- Driven half of an overload clutch: passes torque from a sliding nylon gear to a wheel axle. It must carry 0.05 N m and let go near 0.08 N m, either way round.
- Datum: the clutch face, on the axle's axis; outward is positive.
- The gear's hub, 8.2 mm across, has a bore of 3.6 mm and will be cut to match your face. A spring holds it on with 13.5 N, rising to 18.5 N at 0.7 mm of lift; 1 mm is the most it can lift.
- Axle: steel hexagon, 3 mm across flats. This part must not slip or slide on it.
- Housing wall from 3.25 to 5.45 mm, with a 5.7 mm bore in ABS. This part is the axle's bearing there: 5.7 N, 80 rpm.
- A retaining clip stands at 5.85 mm.
- Greased, indoors. 20,000 a year.

One part does two jobs here, clutch face and journal, so it has to slide well against both nylon and ABS. Acetal does, and moulding forms the ridges for nothing.

Six radial ridges, 0.7 mm high, stand between 2.5 and 3.9 mm radius. Their flanks rise at 40°, the same both ways. Each ridge is as wide at its outer end as at its inner, so once the gear turns on them they touch at their outer ends, 3.9 mm from the axis. With a friction of 0.2 the torque is F × 3.9 mm × tan(40° + 11.3°): 0.066 N m as the gear starts to lift and 0.090 N m at the crest, an eighth over the 0.08 N m asked. Grease will shift this, so it needs testing. If the clutch still lets go that high, the flanks must be flatter: at 37° the same sum gives 0.059 and 0.081 N m.

The flange is 8.2 mm across and 3 mm thick, which leaves 0.25 mm of float to the housing wall. Behind it the shank is 5.5 mm across and runs in the 5.7 mm bore at 5.7 / (5.5 × 2.2) = 0.5 MPa. It ends on the clip, which takes the spring's thrust.

The hexagon hole is 2.94 mm across flats, a press fit, with a chamfered mouth to start it. About 1 mm of wall remains at its corners.

The part in FreeCAD (millimetres):

```python
"""Clutch dog. z runs inward from the shank's end at the clip; the clutch face, the brief's datum, is at z = 5.85. It is pressed onto the hexagon, and its shank is the axle's outer journal."""

import math
import FreeCAD as App
import Part
from FreeCAD import Vector

CASE_IN = 34.8
CASE_OUT = 48.6
CASE_END = 2.2
AXLE_AF = 3
BUSH_D = 5.5
END_FLOAT = 0.25
DOG_D = 8.2
DOG_T = 3
DOG_TEETH = 6
DOG_RISE = 0.7
DOG_FLANK = 40


def tan(degrees):
    return math.tan(math.radians(degrees))


def turned(profile):
    """A solid of revolution about z from (radius, z) corners."""
    points = [Vector(r, 0, z) for r, z in profile]
    face = Part.Face(Part.makePolygon(points + points[:1]))
    return face.revolve(Vector(0, 0, 0), Vector(0, 0, 1), 360)


def hexagon(flats, z0, z1):
    radius = flats / 2 / math.cos(math.radians(30))
    points = [Vector(radius * math.cos(math.radians(60 * k)), radius * math.sin(math.radians(60 * k)), z0) for k in range(6)]
    return Part.Face(Part.makePolygon(points + points[:1])).extrude(Vector(0, 0, z1 - z0))


def dog_teeth(z):
    """Radial ridges that push the output gear back against its spring when the wheel is held."""
    x = 2.5
    foot = 2.1 / 2
    crest = foot - DOG_RISE / tan(DOG_FLANK)
    points = [Vector(x, -foot, z), Vector(x, foot, z), Vector(x, crest, z + DOG_RISE), Vector(x, -crest, z + DOG_RISE)]
    ridge = Part.Face(Part.makePolygon(points + points[:1])).extrude(Vector(DOG_D / 2 - 2.7, 0, 0))
    return [ridge.rotated(Vector(0, 0, 0), Vector(0, 0, 1), 360 * k / DOG_TEETH) for k in range(DOG_TEETH)]


CLIPS_AT = (CASE_IN + END_FLOAT + 1, CASE_OUT + CASE_END + END_FLOAT + 0.15)  # spring, output gear and dog lie between two clips, so the case takes no thrust
CLUTCH_FACE = CASE_OUT - END_FLOAT - DOG_T
DOG_L = CLIPS_AT[1] - CLUTCH_FACE


def lead_in(z):
    """The chamfer at the mouth of a hexagon hole."""
    radius = (AXLE_AF + 1) / 2
    return Part.makeCone(radius - 0.8, radius, 0.8, Vector(0, 0, z - 0.8))


dog = turned([(0, 0), (BUSH_D / 2 - 0.3, 0), (BUSH_D / 2, 0.3), (BUSH_D / 2, DOG_L - DOG_T), (DOG_D / 2, DOG_L - DOG_T), (DOG_D / 2, DOG_L), (0, DOG_L)])
dog = dog.multiFuse(dog_teeth(DOG_L)).removeSplitter()
dog = dog.cut(hexagon(AXLE_AF - 0.06, -1, DOG_L + 1))
dog = dog.cut(lead_in(DOG_L))

result = dog
Part.show(result)
```
